A 2.25 kg machine head needs a grip that takes 200 N up or down. It stands on a wall 4 mm thick, held by four M3 screws that come through from behind, in a level row at 5.8 mm pitch. Take the middle of that row as datum, x as the direction of reach and y level; the wall's normal lies 20 degrees from x toward +y. The hand pulls at x 101, y 12. A motor runs along the wall's normal, its axis 36.5 mm below the row; it is 63 mm across for the first 41 mm, then 64. A flat bracket hangs under the grip, its top 1.5 mm below the row, on two M2.5 screws put in from above at (36.8, 22) and (40.8, 13.3). Volume is 1,000 a year.

The foot decides this piece. A push of 200 N acts 99 mm out from the wall, and the screws resist it over their height above the foot's lower edge. With a plain 8 mm plate that height is 1.5 mm and each M3 would see 3.3 kN, beyond its yield of about 2.3 kN. A heel 3 mm deeper makes it 4.5 mm and 1.1 kN, and still clears the motor by 0.5 mm.

I mill it from 6061 plate, turned over once, then stood on end for the foot's threads. The screws come from behind, so the foot is tapped 7 mm deep. A slim shank runs to a crossbar 56 mm wide for the fingers. The shank thins from below toward the bar, where the bending moment is small. Two shallow grooves cross the top near the foot; stress in the first is 200 x 83 / (16 x 7²/6) = 127 MPa, under half of yield. The bracket's screw heads sink into counterbores.

CAD program (FreeCAD, mm):

```python
"""Handle. The origin lies at x 14.4, y 12 from the middle of the screw row and 1.5 below it; the axes run as in the brief, z up."""

import math
import FreeCAD as App
import Part
from FreeCAD import Vector

DOWN = Vector(0, 0, -1)
PITCH = {1.6: 0.35, 2: 0.4, 2.5: 0.45, 3: 0.5, 4: 0.7, 5: 0.8, 7: 1}
CLEAR = {1.6: 1.8, 2: 2.4, 2.5: 2.9, 3: 3.4, 4: 4.5}

TILT = 20  # the wall's normal, and so the motor's axis, from x toward +y
AXIS_HEIGHT = 48
TIP_RADIUS, TIP_AHEAD = 36, 19  # help to place the frame STAR, whose z is the motor's axis and meets the wall at DRUM_L
SIN, COS = math.sin(math.radians(TILT)), math.cos(math.radians(TILT))
STAR = (App.Placement(Vector(0, 0, AXIS_HEIGHT), App.Rotation(Vector(0, 0, 1), TILT))
        * App.Placement(Vector(TIP_AHEAD, -TIP_RADIUS, 0), App.Rotation(Vector(1, 1, 1), 120)))
HANDLE_AT = Vector(95, 4, 83)
HANDLE = App.Placement(HANDLE_AT, App.Rotation())


def from_star(frame, x, y, z):
    p = (frame.inverse() * STAR).multVec(Vector(x, y, z))
    return (round(p.x, 4), round(p.y, 4), round(p.z, 4))


DRUM_L = 54
HANDLE_SCREWS = [(-7.8 + 5.8 * k, 36.5) for k in range(4)]
HANDLE_T, GROOVES, GROOVE_WIDTH, GROOVE_DEPTH = 8, (70.8, 79.8), 4.5, 1
HANDLE_OUTLINE = [from_star(HANDLE, 21.5, 0, DRUM_L)[:2], (-15, 9, 5), (7.5, 8.5, 8), (24, 15, 3.8), (27.5, 6.4, 3.2), (80.5, 3.3, 3.2), (82.5, 28, 1), (91.5, 28, 1),
                  (91.5, -28, 1), (83, -28, 1), (80.5, -3.3, 3.2), (0, -6.3, 3.2), (-1, -22.6, 1), from_star(HANDLE, -13.5, 0, DRUM_L)[:2]]
HEEL_T, HEEL_L = 3, 10  # deepens the foot round its screws
HEEL = [from_star(HANDLE, x, 0, DRUM_L + z)[:2] for x, z in ((-15, -2), (24, -2), (24, HEEL_L), (-15, HEEL_L))]
SHANK_RELIEF = [(32, 0), (74, 2.8, 6.2), (80.5, 0), (80.5, -8), (32, -8)]  # the shank thins toward the crossbar and ramps back into it
HANDLE_SEATS = [Vector(x, y, HANDLE_T) for x, y in ((22.4, 10), (26.4, 1.3))]
HANDLE_THREADS = [Vector(*from_star(HANDLE, x, y, DRUM_L)) for x, y in HANDLE_SCREWS]


def profile(points, z=0):
    """A face through corners (x, y); a third number rounds that corner."""
    corners = [Vector(p[0], p[1], z) for p in points]
    arcs, ends = [], []
    for i, p in enumerate(points):
        corner = corners[i]
        if len(p) < 3:
            arcs.append(None)
            ends.append((corner, corner))
            continue
        radius = p[2]
        back = (corners[i - 1] - corner).normalize()
        ahead = (corners[(i + 1) % len(corners)] - corner).normalize()
        half = back.getAngle(ahead) / 2
        reach = radius / math.tan(half)
        start, end = corner + back * reach, corner + ahead * reach
        middle = corner + (back + ahead).normalize() * (radius / math.sin(half) - radius)
        arcs.append(Part.Arc(start, middle, end).toShape())
        ends.append((start, end))
    edges = []
    for i, arc in enumerate(arcs):
        if arc:
            edges.append(arc)
        edges.append(Part.LineSegment(ends[i][1], ends[(i + 1) % len(ends)][0]).toShape())
    return Part.Face(Part.Wire(edges))


def prism(points, z0, z1):
    return profile(points, z0).extrude(Vector(0, 0, z1 - z0))


def upright(points, y0, y1):
    """Corners (x, z), drawn from y0 to y1."""
    return prism(points, -y1, -y0).rotated(Vector(0, 0, 0), Vector(1, 0, 0), 90)


def seated(at, along, d, depth, seat):
    """A through hole with a counterbore of the seat's diameter and depth."""
    lead = 0.6
    start = at - along * lead
    return [Part.makeCylinder(d / 2, depth + 0.2 + lead, start, along),
            Part.makeCylinder(seat[0] / 2, seat[1] + lead, start, along)]


def tapped(at, along, m, depth):
    """A blind thread with its pilot hole and drill point."""
    lead = 0.6
    start = at - along * lead
    tip = (m - PITCH[m]) / 2
    pilot_depth = depth + 1.6 * PITCH[m]
    return [Part.makeCylinder(m / 2, depth + lead, start, along),
            Part.makeCylinder(tip, pilot_depth + lead, start, along),
            Part.makeCone(tip, 0, 0.6 * tip, at + along * pilot_depth, along)]


def handle_groove(at):
    return [from_star(HANDLE, x, 0, at + z * GROOVE_WIDTH / 2)[:2] for x, z in ((-14, -1), (24, -1), (24, 1), (-14, 1))]


part = prism(HANDLE_OUTLINE, -HEEL_T, 0).common(prism(HEEL, -HEEL_T, 0))
part = part.fuse(prism(HANDLE_OUTLINE, 0, HANDLE_T)).removeSplitter()
part = part.cut(upright(SHANK_RELIEF, -10, 10))
for at in GROOVES:
    part = part.cut(prism(handle_groove(at), HANDLE_T - GROOVE_DEPTH, HANDLE_T))
for at in HANDLE_SEATS:
    for cutter in seated(at, DOWN, CLEAR[2.5], HANDLE_T, (5, 2.5)):
        part = part.cut(cutter)
for at in HANDLE_THREADS:
    for cutter in tapped(at, Vector(COS, SIN, 0), 3, 7):
        part = part.cut(cutter)

result = part.removeSplitter()
Part.show(result)
```
